- Carries the control board of a radio-controlled boat clear of any water in the bilge.
- Datum: the board's centre, over the boat's centreline.
- The board is 110 mm across the boat, 72 mm along it and 1.6 mm thick. Its M3 screws are at ±50 and ±31 mm, and go in from above.
- Solder pins under the board need air below them.
- The hull floor is flat polystyrene that must not be pierced. It narrows toward the bow.
- The tallest plug stands 24 mm above the board's upper face. When the battery is taken out, it passes over at 61.6 mm above the floor.
- Pushing in the stiffest plug takes 20 N, 32 mm to the side of the centre and 30 mm aft.
- Damp air, vibration from a small motor.
- Quantity: 200 a year.

Height is fixed from both sides: high for the bilge, low for the battery. The shelf's top is 22 mm above the floor. The 8 mm standoffs are clinched in flush from below and stand 6.5 mm above it, so the board's upper face comes to 30 mm, and the tallest plug to 54 mm, 7.6 mm under the battery's path.

The shelf is one piece of 1.5 mm 5052 aluminium, laser-cut and bent to a hat. Its two legs stand ahead of and behind the board. They are only 32 mm wide, to fit the narrowing floor, and end in feet that are bonded down. The four standoff holes are 4.26 mm, the middle of the 4.22 to 4.3 mm that clinching allows. The standoffs' 4.2 mm barrels must slip in before they are pressed home; a hole of 4.15 mm would be 0.05 mm too small for them.

The top is 112 × 74 mm. A window of 90 × 48 mm takes out 17 g and leaves rails 13 mm wide along the front and back. When the plug is pushed, about 16 N reaches the nearest standoff, 34 mm beyond the leg's edge: 16 × 34 / (13 × 1.5² / 6) = 112 MPa. The sheet bears that, but a much harder push should be backed by a hand.

CAD program (FreeCAD, mm):

```python
"""Board shelf. Keeps the board above the bilge

x runs across the boat and y forward, from the board's centre; z = 0 lies 35.1 mm below the hull floor.
"""

import FreeCAD as App
import Part
from FreeCAD import Vector

HULL_WALL = 2.1
SHEET, BEND_R = 1.5, 2  # aluminium brackets
KEEL_Z = 33
FLOOR_Z = KEEL_Z + HULL_WALL
BOARD_L = 110
BOARD_W = 72
BOARD_SCREWS = [(x, y) for x in (-50, 50) for y in (-31, 31)]
SHELF_Z, SHELF_LEG_W, SHELF_LEG, SHELF_END, SHELF_WINDOW, STANDOFF = 57, 32, 43, 58, (90, 48), (4.2, 8)
STANDOFF_HOLE = STANDOFF[0] + 0.06  # the barrel slips in before it is clinched: 4.22 to 4.3


def hat(end, leg, foot_z, crown_z, width):
    """Line of a hat section, as points (y, z) on the plane x = -width / 2."""
    line = [(-end, foot_z), (-leg, foot_z), (-leg, crown_z), (leg, crown_z), (leg, foot_z), (end, foot_z)]
    return [Vector(-width / 2, y, z) for y, z in line]


def fillet_bends(strip, corners, radius):
    """Round the edges along x that pass through the corners."""
    edges = [
        e for e in strip.Edges
        if e.BoundBox.YLength < 0.01 and e.BoundBox.ZLength < 0.01
        and any(abs(e.CenterOfMass.y - c.y) < 0.01 and abs(e.CenterOfMass.z - c.z) < 0.01 for c in corners)
    ]
    return strip.makeFillet(radius, edges)


def bent_hat(end, leg, foot_z, crown_z, width, thick=SHEET, radius=BEND_R):
    """Aluminium strip bent to a hat section along its middle line, half its width to either side."""
    t = thick / 2
    top = hat(end, leg + t, foot_z + t, crown_z + t, width)
    under = hat(end, leg - t, foot_z - t, crown_z - t, width)
    outline = Part.makePolygon(top + under[::-1] + [top[0]])
    strip = Part.Face(outline).extrude(Vector(width, 0, 0))
    strip = fillet_bends(strip, [top[1], top[4], under[2], under[3]], radius)
    return fillet_bends(strip, [top[2], top[3], under[1], under[4]], radius + thick)


def rounded_plate(length, width, radius):
    """Sheet with rounded corners, its top at SHELF_Z."""
    plate = Part.makeBox(length, width, SHEET, Vector(-length / 2, -width / 2, SHELF_Z - SHEET))
    corners = [e for e in plate.Edges if e.BoundBox.ZLength > SHEET / 2]
    return plate.makeFillet(radius, corners)


FOOT_R = 5


def shelf_cutouts():
    holes = [rounded_plate(*SHELF_WINDOW, 8)]
    for x, y in BOARD_SCREWS:
        holes.append(Part.makeCylinder(STANDOFF_HOLE / 2, SHEET, Vector(x, y, SHELF_Z - SHEET)))
    return holes


shelf = bent_hat(SHELF_END, SHELF_LEG, FLOOR_Z + SHEET / 2, SHELF_Z - SHEET / 2, SHELF_LEG_W)
shelf = shelf.fuse(rounded_plate(BOARD_L + 2, BOARD_W + 2, FOOT_R)).removeSplitter()
shelf = shelf.cut(shelf_cutouts()).removeSplitter()

result = shelf
Part.show(result)
```
